Under the two drawers of a vanity runs a front rail with open shelf space below it. Positions are from the rail's middle.

- Corner posts stand 1,404 mm apart. Each has two 10 mm bores. Left: 12 mm back and 6.5 up, 12 mm forward and 6.5 down. Right: 12 mm forward and 6.5 up, 12 mm back and 6.5 down.
- A 50 mm square stile stands on the rail at mid-length and is held from above by a stiff beam. Its two bores are 11 mm either side and 13 mm forward.
- A 50 mm wide cross rail meets the rear face at mid-length, bored 12 mm left and 6.5 up, 12 mm right and 6.5 down.
- A 6 mm floor enters the rear face by 4.5 mm on both sides of the cross rail, centred 10 mm below the middle.
- Drawer slides press on the top with about 270 N beside each post and each side of the stile.
- A 41 mm high decorative band covers the front. 300 a year.

All four slide loads fall close to a post or to the stile, which is held from above. With 270 N acting about 32 mm from a support, the bending stress is under 1 MPa. A 50 x 41 mm mahogany rail is therefore ample. Its section follows the stile's width and the band's height.

The rail is sawn to 1,404 mm with the grain lengthwise. Two 10 mm bores, 21 mm deep, go into each end, two into the top for the stile and two into the rear for the cross rail. The stile's bores lie toward the front and the cross rail's toward the rear, with 12 mm of wood between them.

The floor groove is 6.5 mm high, for the thickest 6 mm plywood, and 5 mm deep. It stops at the cross rail, so the wood round that joint's dowels stays whole.

The model, in FreeCAD:

```python
"""Front case rail."""

import FreeCAD as App
import Part
from FreeCAD import Vector

WIDTH = 1504  # over the posts
POST = 50
RAIL_H = 41
LONG = WIDTH - 2 * POST  # between the posts
BAY_W = (LONG - POST) / 2
BAY_X = (BAY_W + POST) / 2
GROOVE = 5
DOWEL_D, DOWEL_L, GLUE_ROOM = 10, 40, 1
DOWEL_SPREAD, DOWEL_STAGGER = 12, 6.5  # staggered, so that two rails' dowels pass each other in a post
UPRIGHT_DOWELS = [(-11, -13), (11, -13)]
FLOOR_Z = -10
THIN_GROOVE = 6.5  # takes the thickest 6 mm plywood of EN 315
SIDES = (-1, 1)
CROSS_DOWELS = [(s * DOWEL_SPREAD, -s * DOWEL_STAGGER) for s in SIDES]  # on a face that a rail ends against

dowel_deep = DOWEL_L / 2 + GLUE_ROOM

floor_grooves = []
for s in SIDES:
    x0, x1 = s * BAY_X - BAY_W / 2, s * BAY_X + BAY_W / 2
    y, r = POST / 2, THIN_GROOVE / 2
    low, high = FLOOR_Z - r, FLOOR_Z + r
    outline = Part.Wire([  # the ends are round
        Part.LineSegment(Vector(x0, y, low), Vector(x1, y, low)).toShape(),
        Part.Arc(Vector(x1, y, low), Vector(x1 + r, y, FLOOR_Z), Vector(x1, y, high)).toShape(),
        Part.LineSegment(Vector(x1, y, high), Vector(x0, y, high)).toShape(),
        Part.Arc(Vector(x0, y, high), Vector(x0 - r, y, FLOOR_Z), Vector(x0, y, low)).toShape(),
    ])
    floor_grooves.append(Part.Face(outline).extrude(Vector(0, -GROOVE, 0)))

cross_dowels = [
    Part.makeCylinder(DOWEL_D / 2, dowel_deep, Vector(x, POST / 2, z), Vector(0, -1, 0))
    for x, z in CROSS_DOWELS
]
upright_dowels = [
    Part.makeCylinder(DOWEL_D / 2, dowel_deep, Vector(x, y, RAIL_H / 2), Vector(0, 0, -1))
    for x, y in UPRIGHT_DOWELS
]
end_dowels = [
    Part.makeCylinder(
        DOWEL_D / 2,
        dowel_deep,
        Vector(end * LONG / 2, s * end * DOWEL_SPREAD, -s * DOWEL_STAGGER),
        Vector(-end, 0, 0),
    )
    for end in SIDES
    for s in SIDES
]

part = Part.makeBox(LONG, POST, RAIL_H, Vector(-LONG / 2, -POST / 2, -RAIL_H / 2))
for tool in floor_grooves + cross_dowels + upright_dowels + end_dowels:
    part = part.cut(tool)

result = part
Part.show(result)
```
